- Holds two bulkhead sockets where a robot's lower and upper cable harnesses meet.
- Stands on a flat iron floor with two M6 threads. Take the first as datum; the second is 31 mm along and 30 mm across.
- One socket has a 40 mm thread, the other 23 mm. Their shoulders are 46 and 29 mm across, their nuts 44 and 27 mm across flats.
- Mating plugs come from above, by hand; allow 100 N.
- Socket bodies reach 60 mm below the top of the panel. Their leads leave downward and need another 120 mm to bend.
- The only tool access is straight down, from well above.
- Indoors, some dust. Needed: 100 a year.

Access from above decides the layout. I put each socket hole directly over one floor screw, so a long key passes through the empty hole to tighten the screw, and the sockets go in afterwards.

The bracket is a C of 4 mm mild steel, laser cut and bent twice, with a 75 mm foot, a 205 mm wall and a 100 mm top. The height leaves 141 mm between socket bodies and foot for the leads. The open side lets the sockets enter from below.

At 84 mm wide, the top keeps over 10 mm of steel outside each hole and 11 mm between the 40.5 and 23.5 mm holes. Pushing a plug home with 100 N, 64 mm from the wall, gives 6,400 / 224 = 29 MPa there. Zinc plating protects the cut edges and leaves the socket faces conductive.

The model, in FreeCAD:

```python
"""Plug bracket. It stands on z = 0, with the origin in the middle of the foot's free edge; the first floor thread, the brief's datum, is at (9, -11)."""

import math
import FreeCAD as App
import Part
from FreeCAD import Vector

CLEAR = {3: 3.4, 4: 4.5, 5: 5.5, 6: 6.6, 8: 9, 10: 11, 12: 13.5, 16: 17.5}


def outline(corners, y):
    """The face inside square corners (x, z, radius), anticlockwise, at that y."""
    points = [Vector(x, y, z) for x, z, radius in corners]
    bends = []
    for i, p in enumerate(points):
        radius = corners[i][2]
        back = (points[i - 1] - p).normalize() * radius
        ahead = (points[(i + 1) % len(points)] - p).normalize() * radius
        bends.append((p + back, p + (back + ahead) * (1 - math.sqrt(0.5)), p + ahead))
    edges = []
    for i, (start, middle, end) in enumerate(bends):
        edges.append(Part.LineSegment(bends[i - 1][2], start).toShape())
        if corners[i][2]:
            edges.append(Part.Arc(start, middle, end).toShape())
    return Part.Face(Part.Wire(edges))


PLUG_BRACKET_HOLES = [(9, -11), (40, 19)]
# the upper harness plugs in on it
legs = (75, 205, 100)  # between the corners of the outer face; the first lies along x
width, thickness, radius = 84, 4, 4
ARM_POWER_THREAD = 40
ARM_SIGNAL_THREAD = 23

foot, height, top = legs
outer = [(0, 0, 0), (foot, 0, radius + thickness), (foot, height, radius + thickness), (foot - top, height, 0)]
inner = [(0, thickness, 0), (foot - thickness, thickness, radius), (foot - thickness, height - thickness, radius), (foot - top, height - thickness, 0)]
corners = outer + inner[::-1]
piece = outline(corners, width / 2).extrude(Vector(0, -width, 0))

cuts = []
for (x, y), size in zip(PLUG_BRACKET_HOLES, (ARM_POWER_THREAD, ARM_SIGNAL_THREAD)):
    cuts.append(Part.makeCylinder(CLEAR[6] / 2, thickness + 2, Vector(x, y, -1)))
    cuts.append(Part.makeCylinder((size + 0.5) / 2, thickness + 2, Vector(x, y, height - thickness - 1)))

result = piece.cut(cuts)
Part.show(result)
```
